- Carries the bearings, motor and housing of a turbomolecular pump and leads its gas to the outlet. 400 a year.
- Datum: pump axis, underside z = 0; angles anticlockwise from above.
- Housing: 268 mm bore, lower edge z = 100.6, eight M8 on 288 mm at −148, −103, −58, −8, 32, 77, 122, 167°.
- Lowest stator: 257.6 mm outside, underside z = 120.1.
- Rotor: 244 mm, underside z = 113, with a 76 mm hollow open downward.
- Bearing cartridge: 45.7 × 105 mm from z = 50, floating 0.15 mm; needs oil, and nitrogen at z = 143.5.
- Cartridge retainer: 72 mm disc on z = 159, four M4 on 58 mm at −157.5, −67.5, 22.5, 112.5°; it also covers the top of the upright nitrogen drilling.
- Motor stator: 70 × 25 mm from z = 11, held without screws.
- Outlet flange at −30°: face 146.5 mm out, centre z = 48, 44 mm bore, M6 at ±40, ±34.
- Valve block at −90°: face 80 mm out, gas at z = 33.5.
- Valve cables: M16 × 1.5 gland at x = −64, z = 47 on a face at y = −105, then down into the cooler's 24 mm hole at (−64, −87).
- Underneath: motor cover, six M5 on 88 mm; cooler, M6 at (−38, ±68), (58, ±58).
- Vacuum inside.

One piece has to hold bearings, stators and housing true to each other, so I turn a billet of 6061-T6 to 308 mm and mill the rest.

- A 72 mm column rises to z = 159 inside the rotor's hollow, with 2 mm clear all round. It holds the cartridge in a 46 mm bore.
- The motor seat is 69.9 mm. Warming the base opens it enough to drop the stator in; cooling grips it.
- Gas falls into a ring channel under the rotor, then into a horseshoe pocket reaching down to z = 26, which the outlet bore meets.
- The horseshoe's opening leaves a 50 mm rib at −90°. The oil and nitrogen drillings run through it, clear of the vacuum channel.
- The nitrogen drilling slants, so it starts on a 4 mm spot face cut square to it.
- Every drilling enters the cartridge bore in a 0.7 mm undercut, so no O-ring slides over a sharp hole.

The model, in CadQuery:

```python
"""Base."""

import math
import cadquery as cq


def polar(r, *angles):
    return [(r * math.cos(math.radians(a)), r * math.sin(math.radians(a))) for a in angles]


def circle(r, count, start=0):
    return polar(r, *(start + 360 * k / count for k in range(count)))


def grid(xs, ys):
    return [(x, y) for x in xs for y in ys]


def plane(origin, x_dir, normal):
    return cq.Plane(cq.Vector(*origin), cq.Vector(*x_dir), cq.Vector(*normal))


def offset(face, distance):
    return cq.Plane(face.origin + face.zDir * distance, face.xDir, face.zDir)


def top(z):
    return plane((0, 0, z), (1, 0, 0), (0, 0, 1))


def under(z):
    """A face that looks down; its y runs against the piece's."""
    return plane((0, 0, z), (1, 0, 0), (0, 0, -1))


def side(angle, r, z=0):
    """A face that looks outward at this angle and radius; its y is up."""
    return plane((*polar(r, angle)[0], z), polar(1, angle + 90)[0], polar(1, angle)[0])


def undercut(r, deep, z0, z1):
    """A stretch of a profile that stands back from r, between two gentle slopes."""
    return [(r, z0), (r + deep, z0 + 2), (r + deep, z1 - 2), (r, z1)]


def holes(face, spots, d, depth, pitch=0, head=None, edge=0):
    """Tapped if it has a pitch; head: a counterbore; edge: a chamfer at the mouth."""
    return face, spots, d, depth, pitch, head, edge


BODY_R, EDGE = 154, 0.5
BREAK = 0.3  # the chamfer on the other cut edges that a hand meets
FLOOR_T, SUPPLY_H, COOLER_H, BASE_H, HOUSING_H = 5, 53, 66, 100, 176
Z_COOLER = FLOOR_T + SUPPLY_H
Z_BASE = Z_COOLER + COOLER_H
Z_HOUSING = Z_BASE + BASE_H
Z_INLET = Z_HOUSING + HOUSING_H
PLAY = 0.04  # on the radius of a spigot
Z_ROTOR = Z_INLET - 18
TIP_R = 122
HUB_PROUD = 2
GAP = 1.1  # between the rows
ROTOR_ROWS = [26, 11, 11, 6, 6, 6, 6]  # heights of the rows above the last stator
STATOR_ROWS = [12, 8, 8, 5.4, 5.4, 5.4, 5.4]
BORE_R = TIP_R + 1
LAND_R = 129
STACK_R = 134
LAND_H = 2
Z_LAST_STATOR = Z_ROTOR - HUB_PROUD - sum(r + s + 2 * GAP for r, s in zip(ROTOR_ROWS, STATOR_ROWS)) + GAP
BOLT_R = 144
BOLT_SPOTS = polar(BOLT_R, 58, 103, 148, 193, 238, 283, 328, 8)  # the last steps aside for the port
BEARING_R = 17.5
SLEEVE_Z = 50
SLEEVE_BORE_R = 23
FLOAT = 0.15  # the sleeve's way on its O-rings, sideways and endwise: it stops on metal before a blade or the shaft can rub
DAMPERS = (7, 88, 99)
COLUMN_R, COLUMN_TOP = 36, 159
MOTOR_R = 35
MOTOR_Z = 11
MOTOR_L = 25
MOTOR_FIT_R = MOTOR_R - 0.05
PURGE_Z = SLEEVE_Z + sum(DAMPERS[1:]) / 2
SEAT_W = 3.8
SEAT_H = 2.3
PORT_A, PORT_FLAT, PORT_Z = -30, 146.5, 48
PORT_PILOT_R = 22
PORT_FACE = side(PORT_A, PORT_FLAT, PORT_Z)
WELL_BACK = 80
BLOCK_Z = 30
GALLERY_Y = 3.5
BLOCK_FACE = side(-90, WELL_BACK, BLOCK_Z)
SPIGOT_TOP = Z_LAST_STATOR - Z_BASE
BASE_OUT = [(BODY_R - EDGE, 0), (BODY_R, EDGE), (BODY_R, BASE_H - EDGE), (BODY_R - EDGE, BASE_H), (STACK_R - PLAY, BASE_H), (STACK_R - PLAY, SPIGOT_TOP - LAND_H),
            (LAND_R - PLAY, SPIGOT_TOP - LAND_H), (LAND_R - PLAY, SPIGOT_TOP), (COLUMN_R, SPIGOT_TOP), (COLUMN_R, COLUMN_TOP)]
MOTOR_BORE = [(MOTOR_R + SEAT_W, 0), (MOTOR_R + SEAT_W, SEAT_H), (MOTOR_R, SEAT_H), (MOTOR_R, MOTOR_Z), (MOTOR_FIT_R, MOTOR_Z + 1), (MOTOR_FIT_R, MOTOR_Z + MOTOR_L),
              (MOTOR_R - 2, MOTOR_Z + MOTOR_L), (MOTOR_R - 2, SLEEVE_Z - 3), (BEARING_R, SLEEVE_Z - 3)]
SLEEVE_BORE = [(BEARING_R, SLEEVE_Z - FLOAT), (SLEEVE_BORE_R, SLEEVE_Z - FLOAT), (SLEEVE_BORE_R, COLUMN_TOP - 2), (SLEEVE_BORE_R + 0.7, COLUMN_TOP)]
UNDERCUTS = [undercut(SLEEVE_BORE_R, 0.7, *ends) for ends in ((60, 104), (120, 135), (PURGE_Z - 3.5, PURGE_Z + 3.5))]
BASE_IN = [*MOTOR_BORE, *SLEEVE_BORE[:2], *sum(UNDERCUTS, []), *SLEEVE_BORE[2:]]
MAIN_GROOVE_R, MAIN_GROOVE_Z0, MAIN_GROOVE_Z1 = STACK_R - 3.1, BASE_H + 7, BASE_H + 12.4
SUMP_R, SUMP_ISLAND_R, SUMP_FRONT, SUMP_Z = 118, 50, 66, 26  # the gas channel behind the recess
BAY_Z0, BAY_Z1, BAY_BACK, BAY_HALF, BAY_FLARE = 19, 89, 105, 75, 20
WELL, WELL_CORNER = [(-50, -170), (138, -170), (50, -WELL_BACK), (-42, -WELL_BACK)], 10
GLAND_X, GLAND_Z, DUCT_Y, DUCT_D = -64, 47, 87, 24
GLAND_FACE = plane((GLAND_X, -BAY_BACK, GLAND_Z), (1, 0, 0), (0, -1, 0))
PURGE_RISE, RISER_R = 50, 27  # the gas climbs a slanted drilling, then an upright one in the column's wall
PURGE_GROOVE_R, PURGE_GROOVE_Z0, PURGE_GROOVE_Z1 = RISER_R - 0.5, PURGE_Z - 1.5, PURGE_Z + 1.5
PURGE_FACE = offset(plane((0, -WELL_BACK, BLOCK_Z + GALLERY_Y), (1, 0, 0), (0, *polar(-1, PURGE_RISE)[0])), 3)
OIL_FACE, OIL_SPOT = side(-90, WELL_BACK, 65), [(-14, 0)]
OIL_TAP = holes(OIL_FACE, OIL_SPOT, 6, 12, 1)
BLEED_TAP = holes(side(180, COLUMN_R, 125), [(0, 0)], 4, 14, 0.7, (9, 3.5))  # oil is fed from below until it shows here; the air above takes its expansion
KEY_TAP = holes(side(0, COLUMN_R, PURGE_Z), [(0, 0)], 3, 11, 0.5, (6, 3.5))  # its screw's tip stands free in a hole of the sleeve, against turning
SHORT_BOLTS = holes(under(BAY_Z1), BOLT_SPOTS[:2], 9, BASE_H - BAY_Z1, head=(14, 5), edge=BREAK)
LONG_BOLTS = holes(under(0), BOLT_SPOTS[2:], 9, BASE_H, head=(14, 24), edge=BREAK)
DRUM_TAPS = holes(under(0), [*grid([-38], (-68, 68)), *grid([58], (-58, 58))], 6, 14, 1)
EYE_FACES, EYE_SEAT_T = [side(a, BODY_R, 74) for a in (0, -135, 135)], 1.5  # for DIN 580 lifting eyes
EYE_SEATS = [holes(face, [(0, 0)], 26, EYE_SEAT_T, edge=EDGE + BREAK) for face in EYE_FACES]
BASE_HOLES = [SHORT_BOLTS, LONG_BOLTS, DRUM_TAPS,
              holes(under(0), circle(44, 6), 5, 10, 0.8), holes(top(COLUMN_TOP), circle(29, 4, 22.5), 4, 9, 0.7),
              holes(PORT_FACE, grid((-40, 40), (-34, 34)), 6, 12, 1), holes(BLOCK_FACE, [(5.5, -19), (-5.5, 19)], 4, 8, 0.7),
              holes(GLAND_FACE, [(0, 0)], 16, 13, 1.5), OIL_TAP, BLEED_TAP, KEY_TAP,
              *[holes(offset(face, -EYE_SEAT_T), [(0, 0)], 10, 20.5, 1.5, edge=BREAK) for face in EYE_FACES]]
DEEP_HOLES = [holes(PURGE_FACE, [(0, 0)], 3, 86), holes(top(COLUMN_TOP), [(0, -RISER_R)], 3, 63), holes(OIL_FACE, OIL_SPOT, 4, 66)]
PURGE_SPOT = holes(PURGE_FACE, [(0, 0)], 4, 5.5)  # a spot face, square to the slanted drilling, inside the valve block's O-ring
CABLE_DUCT = holes(under(0), [(GLAND_X, DUCT_Y)], DUCT_D, GLAND_Z + 10)
FORELINE_BORE = holes(PORT_FACE, [(0, 0)], 2 * PORT_PILOT_R, 60, head=(2 * (PORT_PILOT_R + SEAT_W), SEAT_H))


def drill(body, *sets):
    for face, spots, d, depth, pitch, head, edge in sets:
        steps = [(d, depth)]
        if pitch:
            steps.append((core(d, pitch), depth + 3 * pitch))
        if head:
            steps.append(head)
        for step_d, step_depth in steps:
            body = body.cut(cq.Workplane(face).pushPoints(spots).circle(step_d / 2).extrude(-step_depth))
        if edge:
            r = (head[0] if head else d) / 2
            cone = cq.Solid.makeCone(r + edge, r, edge, cq.Vector(0, 0, 0), cq.Vector(0, 0, -1))
            for x, y in spots:
                body = body.cut(cq.Workplane(obj=cone.moved(face.location * cq.Location(cq.Vector(x, y, 0)))))
    return body


def core(d, pitch):
    """The stock drill for a tap."""
    step = 0.05 if d - pitch < 13 else 0.25
    return round((d - pitch) / step) * step


def sump():
    """A horseshoe round the motor; the rib in its opening carries the purge and oil drillings."""
    high = BASE_H - SUMP_Z
    front = cq.Workplane("XY", origin=(0, -BODY_R, SUMP_Z))
    return (
        cq.Workplane(top(SUMP_Z)).circle(SUMP_R).circle(SUMP_ISLAND_R).extrude(high)
        .cut(front.box(SUMP_ISLAND_R, BODY_R, high, centered=(True, False, False), combine=False))
        .cut(front.box(2 * BODY_R, BODY_R - SUMP_FRONT, high, centered=(True, False, False), combine=False))
        .edges("|Z").filter(lambda e: e.Center().y < -1).fillet(8)
    )


base = (
    cq.Workplane("XZ").polyline(BASE_OUT + BASE_IN[::-1]).close().revolve(360, (0, 0, 0), (0, 1, 0))
    .cut(cq.Workplane(top(MAIN_GROOVE_Z0)).circle(BODY_R).circle(MAIN_GROOVE_R).extrude(MAIN_GROOVE_Z1 - MAIN_GROOVE_Z0))
    .cut(cq.Workplane(top(PURGE_GROOVE_Z0)).circle(PURGE_GROOVE_R).extrude(PURGE_GROOVE_Z1 - PURGE_GROOVE_Z0))
)

# ring channel under the last row
base = base.cut(cq.Workplane(top(BASE_H)).circle(BORE_R).circle(COLUMN_R).extrude(SPIGOT_TOP - BASE_H))
base = base.cut(sump())

# the wide recess
wing_x, wing_y = polar(BODY_R, -BAY_FLARE)[0]
base = base.cut(
    cq.Workplane(top(BAY_Z0))
    .polyline([(-BAY_HALF - wing_x, wing_y - BAY_BACK), (BAY_HALF + wing_x, wing_y - BAY_BACK), (BAY_HALF, -BAY_BACK), (-BAY_HALF, -BAY_BACK)])
    .close().extrude(BAY_Z1 - BAY_Z0)
)

# the valves' well
base = base.cut(cq.Workplane("XY").polyline(WELL).close().extrude(BAY_Z1).edges("|Z").fillet(WELL_CORNER))

# the rims of the recess and of the well, on the outer wall and inside the recess
wall = base.faces("%CYLINDER").sort(lambda f: f.Area())[-1]
flanks = base.faces("%PLANE").filter(lambda f: f.Center().y < -WELL_BACK and abs(f.normalAt().x) > 0.5)
base = (
    flanks.add(wall).edges()
    .filter(lambda e: 1 < e.Center().z < BASE_H - 1 and e.Center().y < 1 - BAY_BACK)
    .chamfer(BREAK)
)

# the port's flat
base = base.cut(cq.Workplane(PORT_FACE).rect(2 * BODY_R, 2 * BODY_R).extrude(BODY_R))
base = base.edges(cq.selectors.ParallelDirSelector(PORT_FACE.xDir)).chamfer(BREAK)

result = drill(base, FORELINE_BORE, CABLE_DUCT, PURGE_SPOT, *EYE_SEATS, *BASE_HOLES, *DEEP_HOLES)
```
